Datum: the belt's middle plane, z = 0, z up.
- Drives one side brush of a floor robot, at about 150 rpm.
- Belt: square rubber, 1.2 × 1.2, from a pulley of 7 pitch diameter that turns at 410 rpm. It is stretched on by hand.
- Spindle: steel, 3 across, knurled, upright; its top end is at z 3.1. The pulley must grip it without a screw.
- Bearing sleeve round the spindle: ends at z −1.8, ABS, greased. When the robot is lifted, spindle and brush hang from the pulley on this end.
- Torque 2 mN m, and 6 when the belt slips on a jammed brush.
- 400,000 a year, two in each robot.

The speed fixes the diameter: 410 × 7 / 19.5 = 147 rpm, so the belt runs on 19.5. Acetal suits the job because it slides well on the ABS sleeve and keeps its grip on a knurl.

The groove's floor is 1.3 wide for the 1.2 belt, between flanges that stand 0.8 outside the belt's middle line. They flare a little, so a belt stretched on by hand drops in. Two slides in the mould form the groove.

A solid disc would be thick and would sink, so I use a rim, a cross of 1.6 spokes and a hub 5.8 across. The hub is 4.7 long, more than the 3 of the rim, to hold the pulley square. Its bore of 2.92 presses on to the 3 mm spindle, flush with the top end. Its foot stops 0.2 above the sleeve and becomes the thrust face when the robot is lifted.

The part in CadQuery (millimetres):

```python
"""Brush pulley."""

import cadquery as cq

WALL = 1.6
THIN = 1.4
SPINDLE_D = 3
TIGHT = 0.08
PLAY = 0.2
LEAD_IN = 0.3
BELT_Z = 41.4
BELT_SECTION = 1.2
PULLEY_D = 19.5
PULLEY_FLANGE = 0.8
PULLEY_HALF = 1.5
SLEEVE_NOSE_Z = 39.6
SPINDLE_Z, SPINDLE_LENGTH = 12, 32.5


def turned(points):
    """An outline of (radius, z) turned about the upright."""
    return cq.Workplane("XZ").polyline(points).close().revolve(360, (0, 0, 0), (0, 1, 0))


def bore(d, z0, z1):
    """A through bore with a lead-in at both ends."""
    r = d / 2
    return turned([(0, z0), (r + LEAD_IN, z0), (r, z0 + LEAD_IN), (r, z1 - LEAD_IN), (r + LEAD_IN, z1), (0, z1)])


def groove(d, z):
    """The outline of a pulley's rim, from below to above, for a belt whose middle runs on diameter d."""
    root, flange, half = (d - BELT_SECTION) / 2, d / 2 + PULLEY_FLANGE, BELT_SECTION / 2 + 0.05
    return [(flange, z - PULLEY_HALF), (flange, z - half - 0.2), (root, z - half), (root, z + half), (flange, z + half + 0.2), (flange, z + PULLEY_HALF)]


def make_brush_pulley():
    foot, top, rim = SLEEVE_NOSE_Z + PLAY - BELT_Z, SPINDLE_Z + SPINDLE_LENGTH - BELT_Z, PULLEY_D / 2 - 2.2
    hub = SPINDLE_D / 2 + THIN
    base = cq.Workplane("XY").workplane(offset=-PULLEY_HALF)
    spoke_height = 2 * PULLEY_HALF - 0.6
    return (
        turned([(rim, -PULLEY_HALF), *groove(PULLEY_D, 0), (rim, PULLEY_HALF)])
        .union(turned([(0, foot), (hub, foot), (hub - 0.1, top), (0, top)]))
        .union(base.rect(2 * rim + 1, WALL).extrude(spoke_height))
        .union(base.rect(WALL, 2 * rim + 1).extrude(spoke_height))
        .cut(bore(SPINDLE_D - TIGHT, foot, top))
    )


result = make_brush_pulley()
```
